A thin plastic body must be fixed to the vertical side of a steel frame tube, and this part bridges the gap. The body's wall leans 11 degrees from vertical. Take the origin where the screw's axis crosses the wall's inner face; the axis is square to that wall. The steel tube's side lies 20 mm along it. The screw is an M6 shoulder screw: its 9 mm shoulder passes an 11 mm hole in the plastic and must seat on your part, and 9 mm of thread follows. The plastic also needs a landing round its hole. Allow for a 150 N push across the axis at the wall. Rain and washing water reach it. Four go into each machine, 1,200 a year.

A short round bar does this with one angled cut. One end is square to the screw, so shoulder and plastic seat flat. The other is sawn at 11 degrees and meets the vertical tube without a gap to fill with weld.

The bar is 15.9 mm in diameter, which leaves a ring 2.4 mm wide round the 11 mm hole for the plastic to rest on. It is 20 mm long on its axis. A 150 N push there gives 3 N m at the root, about 8 MPa, so strength does not set the size. S235 welds to the frame without trouble. The M6 thread runs right through, so the tap needs no blind depth and the screw cannot bottom. The boss is powder coated after welding.

CAD program (build123d, mm):

```python
"""Shell boss."""

import math
from build123d import *

SLEEVE_D = 15.875
SHELL_BOSS_L = 20
SHELL_LEAN = [12, 12, 11, 6, 7, 7]  # nose, nose corner, flank, wheel side, tail corner, tail


def ring(bore, outside, length, z=0):
    with BuildPart() as part:
        with BuildSketch(Plane.XY.offset(z)):
            Circle(outside / 2)
            Circle(bore / 2, mode=Mode.SUBTRACT)
        extrude(amount=length)
    return part.part


lean = math.radians(SHELL_LEAN[2])
with BuildPart() as boss:
    add(ring(6, SLEEVE_D, 2 * SHELL_BOSS_L, -2 * SHELL_BOSS_L))
    split(bisect_by=Plane(origin=(0, 0, -SHELL_BOSS_L), z_dir=(-math.sin(lean), 0, math.cos(lean))))

result = boss.part
```
